On a robotic lawn mower of 14 kg, this part covers the left drive wheel and carries its axle clamp on the side of the body; ten are needed a year, for wet grass and sun. Measured from the ground under the axle at the mower's middle (x outward, y rearward, z up), the body's wall is at x = 76, with M5 threads at y, z = (-80, 112), (-58, 150), (52, 112) and (52, 148), and 10 mm locating cones at (-105, 140) and (68, 88). The clamp spans x = 92 to 132 with its top at z = 98.5, and four M5 screws come up through it, 21 x 67 mm apart; the 16 mm axle at z = 82.5, its cable and the 165 mm tyre (x = 151 to 197) enter from below. For a moment one wheel may carry the whole mower, 137 N at x = 174, and a floating shell ends at y = -135 and moves 6 mm. In front of y = -125 the body is wider, out to x = 88, with a round shoulder whose top is at z = 215. The blades sweep back to y = -138; their 3 mm guard stands at y = -110 to -107, up to z = 83.5 as far out as x = 133.5 and up to z = 69.5 beyond.

The wheel's load acts 98 mm outside the body's wall, so the arch is first a bracket and then a cover: 137 x 0.098 = 13.4 N m. Even if it pivoted on the upper screws, the lower pair 36 mm below would share only 370 N.

I print it in PETG, standing on its 4 mm flange, which gives a flat face against the body. A shelf 12 mm thick lies over the clamp and takes its four screws in brass inserts. It joins the flange to a second wall at x = 134, so it is held on both sides.

Slots 20 and 22 mm wide, open at the bottom, let cable and axle come up with the wheel in place. Four 10 mm holes in the second wall let a straight driver reach the body screws through the wheel well. The outer skin is 3.5 mm thick, and its mouth leaves 15.5 mm round the tyre. The front edge stops at y = -125, 10 mm from the shell.

The model, in build123d:

```python
"""Left wheel arch."""

import functools
from build123d import *

LOW = (Align.CENTER, Align.CENTER, Align.MIN)
HIGH = (Align.CENTER, Align.CENTER, Align.MAX)
UP = (0, 0, 1)
DOWN = (0, 0, -1)
LEFT = (1, 0, 0)
RIGHT = (-1, 0, 0)
WALL = 4
PLAY = 0.3
CLEAR = {2.2: 2.6, 2.9: 3.4, 3: 3.4, 4: 4.5, 4.2: 4.5, 5: 5.5, 6: 6.6, 8: 9}
INSERT_LENGTH = {3: 5.7, 4: 6, 5: 7, 6: 12.7}
PEG_D, PEG_H = 10, 3  # cones that locate one print on the next
ACCESS_D = 10
TYRE_D = 165
TYRE_W = 46
WHEEL_X = 148
AXLE_Z = TYRE_D / 2
AXLE_D = 16
CLAMP_X = 112
CLAMP_EAR_W = 80
CLAMP_TOP = 16
CLAMP_SCREWS = (21, 67)
BODY_HALF = 76
BODY_R = 11
BODY_TOP = 212
TUB_CHIN = 18
MOTOR_CABLE_HOLE = 14
SHELL_REAR = -135
SHELL_GAP = 10
CROWN_Z = 201
ARCH_FRONT, ARCH_FOOT, ARCH_WALL, WELL_R = SHELL_REAR + SHELL_GAP, 70, 3.5, 98
ARCH_ROWS = {  # y: the outline over the wheel, as x and z
    ARCH_FRONT: [(70, 202), (110, 206), (148, 212), (166, 210), (179, 202), (188, 186), (195, 160), (199, 125)],
    -100: [(70, 199), (110, 204), (148, 209), (166, 207), (179, 199), (188, 184), (195, 164), (199.5, 140)],
    -75: [(70, 196), (110, 200), (148, 205), (165, 203), (178, 195), (187, 184), (195, 173), (200, 161)],
    -50: [(70, 191), (110, 195), (148, 200), (164, 197), (176, 191), (186, 185), (195, 183), (200, 177)],
    -25: [(70, 186), (110, 190), (148, 196), (162, 194), (174, 189), (186, 188), (195, 190), (200, 187)],
    0: [(70, 181), (110, 185), (148, 192), (161, 191), (173, 188), (186, 189), (195, 193), (200, 190)]}
RIB_TOP, RIB_HALF, RIB_END, RIB_FOOT, RIB_LEAN, RIB_BLEND = 199, 31, 152, 160, 32, 8
SHOULDER_KNEE = -117
WELL_WALL_X, SHELF_T = 134, 12
ARCH_SCREWS = [(-80, 112), (-58, 150), (52, 112), (52, 148)]
ARCH_PEGS = [(-105, 140), (68, 88)]
CRADLE_HALF = 88
CRADLE_TOP = 215
DECK_Z = 84


def on(point, normal=UP):
    """A place whose z axis leaves a face along its normal."""
    return Plane(point, z_dir=normal).location


def grid(size, x, y, z):
    return [(x + u * size[0] / 2, y + v * size[1] / 2, z) for u in (1, -1) for v in (1, -1)]


def sunk(places, depth):
    return [place * Pos(0, 0, -depth) for place in places]


CLAMP_SEATS = [on(p, DOWN) for p in grid(CLAMP_SCREWS, CLAMP_X, 0, AXLE_Z + CLAMP_TOP)]
ARCH_SEATS = [on((BODY_HALF, y, z), LEFT) for y, z in ARCH_SCREWS]


def bore(places, diameter, depth):
    """Holes that start on the faces given."""
    with Locations(*places):
        Cylinder(diameter / 2, depth, align=HIGH, mode=Mode.SUBTRACT)


def through(places, screw, thickness):
    """Clearance holes in a wall that lies on the faces given."""
    with Locations(*places):
        Cylinder(CLEAR[screw] / 2, thickness, align=LOW, mode=Mode.SUBTRACT)


def insert_holes(places, screw, spare=2):
    bore(places, screw + 1, INSERT_LENGTH[screw] + spare)


def pegs(places, mode=Mode.ADD):
    play = PLAY if mode == Mode.SUBTRACT else 0
    with Locations(*places):
        Cone(PEG_D / 2 + play, PEG_D / 2 - PEG_H, PEG_H + play, align=LOW, mode=mode)


def block(x, y, z, mode=Mode.ADD):
    """A box between three pairs of limits."""
    with Locations(tuple((a + b) / 2 for a, b in (x, y, z))):
        Box(*(abs(b - a) for a, b in (x, y, z)), mode=mode)


def arch_section(y, inset):
    row = [Vector(*p) for p in ARCH_ROWS[y]]
    ways = [(row[min(k + 1, len(row) - 1)] - row[max(k - 1, 0)]).normalized() for k in range(len(row))]
    points = [p + Vector(way.Y, -way.X) * inset for p, way in zip(row, ways)]
    points[0], points[-1] = Vector(row[0].X, row[0].Y - inset), row[-1] - Vector(inset, inset)
    with BuildSketch(Plane.XZ.offset(-y - inset * (y == ARCH_FRONT))) as section:
        with BuildLine():
            Spline(*points)
            Polyline(points[-1], (points[-1].X, ARCH_FOOT - 5), (points[0].X, ARCH_FOOT - 5), points[0])
        make_face()
    return section.sketch


def arch_skin(inset):
    """Carries on the shell's lines, flares over the wheel and rolls down behind it."""
    sections = [arch_section(y, inset) for y in ARCH_ROWS]
    with BuildPart() as skin:
        loft(sections)
        revolve(sections[-1].split(Plane.XY.offset(AXLE_Z)), Axis((0, 0, AXLE_Z), RIGHT), 180)
    return skin.part


def arch_room():
    with BuildPart() as room:
        add(arch_skin(ARCH_WALL))
        for x in (BODY_HALF + WALL, WELL_WALL_X + WALL):  # the flange, and the wall of the wheel well
            block((x - (20 if x < WELL_WALL_X else WALL), x), (-200, 200), (0, CROWN_Z + 30), Mode.SUBTRACT)
    return room.part


def arch_rib():
    with BuildPart() as rib:
        with BuildSketch(Plane.XY.offset(RIB_TOP)):
            with Locations((RIB_END, 0)):
                RectangleRounded(100, 2 * RIB_HALF, 9, align=(Align.MAX, Align.CENTER))
        extrude(amount=RIB_FOOT - RIB_TOP, taper=-RIB_LEAN)
        fillet(rib.edges().group_by(Axis.Z)[-1], 5)
    return rib.part


def arch_shoulder():
    """Carries on the round shoulder of the wider body in front, and runs out against the rib."""
    with BuildPart() as shoulder:
        for y, x, z in ((ARCH_FRONT, CRADLE_HALF, CRADLE_TOP), (SHOULDER_KNEE, CRADLE_HALF, CRADLE_TOP), (RIB_HALF - 10, BODY_HALF + 2, BODY_TOP - 8)):
            with BuildSketch(Plane.XZ.offset(-y)) as section:
                with Locations((x, z)):
                    Rectangle(30, 40, align=Align.MAX)
                fillet(section.vertices().group_by(Axis.X)[-1].sort_by(Axis.Y)[-1], BODY_R)
        loft(ruled=True)
    return shoulder.part


@functools.cache
def make_wheel_arch_left():
    shelf = AXLE_Z + CLAMP_TOP
    with BuildPart() as arch:
        add(arch_skin(0))
        add(arch_rib())
        fillet(arch.edges(Select.NEW).filter_by(lambda e: e.center().X > BODY_HALF), RIB_BLEND)
        add(arch_shoulder())
        add(arch_room(), mode=Mode.SUBTRACT)
        block((BODY_HALF, 2 * WHEEL_X), (-200, 200), (ARCH_FOOT, 2 * BODY_TOP), Mode.INTERSECT)
        mouth = WHEEL_X + TYRE_W - 2
        with BuildSketch(Plane.YZ.offset(mouth)):
            with Locations((0, AXLE_Z / 2)):
                SlotCenterToCenter(AXLE_Z, 2 * WELL_R, rotation=90)
        extrude(amount=20, mode=Mode.SUBTRACT)
        block((BODY_HALF, WELL_WALL_X), (ARCH_FRONT, ARCH_FRONT + TUB_CHIN), (ARCH_FOOT, DECK_Z), Mode.SUBTRACT)  # room for the blades and their guard
        block((BODY_HALF + 1, WELL_WALL_X + 1), (-CLAMP_EAR_W / 2 - 2, CLAMP_EAR_W / 2 + 2), (shelf, shelf + SHELF_T))
        insert_holes(CLAMP_SEATS, 5)
        for x, width in ((BODY_HALF - 1, MOTOR_CABLE_HOLE + 6), (WELL_WALL_X - 1, AXLE_D + 6)):  # cable and axle come in from below
            with BuildSketch(Plane.YZ.offset(x)):
                with Locations((0, AXLE_Z / 2)):
                    SlotCenterToCenter(AXLE_Z, width, rotation=90)
            extrude(amount=WALL + 2, mode=Mode.SUBTRACT)
        through(ARCH_SEATS, 5, WALL)
        bore(sunk(ARCH_SEATS, BODY_HALF - WELL_WALL_X - WALL), ACCESS_D, WALL)  # the driver comes through the wheel well
        sockets = [on((BODY_HALF, y, z), LEFT) for y, z in ARCH_PEGS]
        with Locations(*sockets):
            Cylinder(PEG_D / 2 + 2, PEG_H + 3, align=LOW)
        pegs(sockets, Mode.SUBTRACT)
    return arch.part


result = make_wheel_arch_left()
```
